A ride-on show chair carries its battery on top of a welded steel tube frame. This part is the seat for the pack. Datum: the middle of the pack's footprint, x along its long side.

- Pack: 150 × 100 × 70 mm, 1.9 kg, hard case.
- The frame tubes' tops are level. One tube runs along x and covers y = 5.8 to 50.2 mm.
- Two more tubes, 44.5 mm wide and centred at x = ±55 mm, run from y = 5.8 mm toward negative y.
- A 25 mm strap at x = 0 passes round the pack, this part and the tube along x.
- The frame is painted after welding.
- Indoor use, light jolts.
- One a year.

The pack weighs only 19 N, so the tray mainly has to bridge the gap between the tubes and stay put. I cut it by laser from 1.52 mm S235 sheet, which welds straight to the steel frame and is painted with it.

It is 170 × 100 mm. The 100 mm matches the pack's depth, so the strap runs straight down the pack's sides and isn't held off by a wider plate. The 170 mm reaches 7.8 mm past the outer edges of the two cross-running tubes, which leaves room for a weld underneath.

A 56 × 40 mm window lies between those tubes, 4.8 mm clear of each, so no bearing surface on them is lost. It saves about 26 g. The outer corners have a 6 mm radius.

The model, in build123d:

```python
"""Battery tray."""

from build123d import *

SHEET_THIN = 1.52
BATTERY = (150, 100, 70)
BATTERY_TRAY_W = 170


def windows(openings, thick, corner):
    """Rounded openings, (middle, size) each, through a plate."""
    with BuildSketch() as cut:
        for at, size in openings:
            with Locations(at):
                RectangleRounded(*size, corner)
    extrude(cut.sketch, thick, mode=Mode.SUBTRACT)


with BuildPart() as tray:
    with BuildSketch():
        RectangleRounded(BATTERY_TRAY_W, BATTERY[1], 6)
    extrude(amount=SHEET_THIN)
    windows([((0, -16), (56, 40))], SHEET_THIN, 8)  # lightening

result = tray.part
```
